A plate of 76 x 72 mm under four tube wells needs 40 W from a 12 V supply, spread evenly over its underside. That face is shared. From its centre, Peltier modules of 20 x 20 mm press on it at (±20, ±22), and 6.1 mm plastic sleeves enter it at X = 0 and ±33.5, Y = ±22. Neither may be touched. Squeezed foam and a heat sink lie below, with 3 mm free between sink and plate at the middle; the foam is open from X = -30 to -10 near Y = 0. The two leads leave to the left. The plate runs at up to 80 °C, and a thermal switch opens at 95 °C. 600 a year.

The free area is a cross between the modules, and only a thin flat element fits there. An etched foil in polyimide, bought to this outline, is 0.5 mm thick. Its aluminium backing evens out the heat, and its own adhesive bonds it to the plate.

The cross measures 58 x 70 mm. Its arms are 22 and 18 mm wide, which leaves 1 mm to each module. Two holes of 8.1 mm clear the middle sleeves by the same 1 mm; the outer sleeves lie beyond the outline.

About 20 cm² remain, so 40 W make 2 W/cm². The current is 40 / 12 = 3.3 A.

The lead tab, 5 x 9 mm and 2 mm deep, sits at X = -21, where the foam is open. It leaves 1 mm above the sink.

CAD program (FreeCAD, mm):

```python
"""Heater."""

import FreeCAD as App
import Part
from FreeCAD import Vector

WELL_PITCH = (37.5, 44)
PELTIER = (20, 20, 3.5)
PELTIER_PITCH = (40, WELL_PITCH[1])
HEATER_PLAY = 1
HEATER, HEATER_TAB, HEATER_TAB_X = (58, 70, 0.5), (5, 9, 2), -21  # a cross between the modules
STACK_X = 33.5
STACK = [(i * STACK_X, j * PELTIER_PITCH[1] / 2) for j in (-1, 1) for i in (-1, 0, 1)]
SLEEVE_D = 6.1

arm, band = (pitch - side - 2 * HEATER_PLAY for pitch, side in zip(PELTIER_PITCH, PELTIER))


def box_down(length, width, height, x=0):
    """A box centred on (x, 0), with its top at z = 0."""
    return Part.makeBox(length, width, height, Vector(x - length / 2, -width / 2, -height))


heater = box_down(HEATER[0], band, HEATER[2]).fuse(box_down(arm, HEATER[1], HEATER[2]))
heater = heater.cut([
    Part.makeCylinder(SLEEVE_D / 2 + HEATER_PLAY, HEATER[2] + 2, Vector(x, y, -HEATER[2] - 1))
    for x, y in STACK
])
heater = heater.fuse(box_down(*HEATER_TAB, x=HEATER_TAB_X)).removeSplitter()

result = heater
Part.show(result)
```
